When a seabed drill's wireline tool is parked in the drill head, this plug closes the hole where its 4 mm rope leaves, against 40 bar of flushing water. It seals on a flat rubber ring, 12 mm inside and 28 outside, at the end of a pocket 28 mm across and 18 deep.

The plug slides in the tool's top. Measured from a step there, the bore is 25.2 mm for 8 mm upward, with an O-ring, and 30.2 mm for 15 mm downward. A solid stop lies 20 mm below the step. A 16 mm spring stands 33 mm below the step, is 53 mm long when fitted, and gives about 50 N when squeezed by 5 mm. Two plugs a year.

The spring can only make first contact. Water acts on the ring of area between the 25 mm stem and the 21 mm sealing face, and pushes the plug off its seat with 4 MPa × 145 mm² = 580 N. So the plug lands on the solid stop after 5 mm. From then on the water, which lifts the whole tool, holds the seal shut with 4 × 346 = 1.4 kN. That is 6 MPa on the rubber, above the water's 4.

A 30 mm collar, 15 long, catches under the step and keeps the plug in. The stem rises 33 mm above the step. Pushed down, it still stands 20 mm out of the tool, enough for the 18 mm pocket. A 17 mm bore, 35 deep, houses the spring, and a 5 mm hole passes the rope.

It is turned from 316 bar, since the O-ring needs a smooth surface that seawater won't pit quickly.

The part in FreeCAD (millimetres):

```python
"""Seal plug. Parked, it comes down on the solid stop, so that the water's pressure on the tool holds it on its seal.

z is counted up from the tool's lower end; the step in the tool's bore lies at PLUG_STOP, z = 482.
"""

import FreeCAD as App
import Part
from FreeCAD import Vector

PLUG_H = 467
PLUG_STOP = 482
PLUG_D = 25
PLUG_TOP = 515


def spin(profile):
    """Revolves (diameter, z) points about z."""
    points = [Vector(d / 2, 0, z) for d, z in profile]
    section = Part.Face(Part.makePolygon(points + points[:1]))
    return section.revolve(Vector(0, 0, 0), Vector(0, 0, 1), 360)


profile = [(17, PLUG_H), (30, PLUG_H), (30, PLUG_STOP), (PLUG_D, PLUG_STOP), (PLUG_D, PLUG_TOP - 4), (21, PLUG_TOP), (5, PLUG_TOP), (5, PLUG_TOP - 13), (17, PLUG_TOP - 13)]

result = spin(profile)
Part.show(result)
```
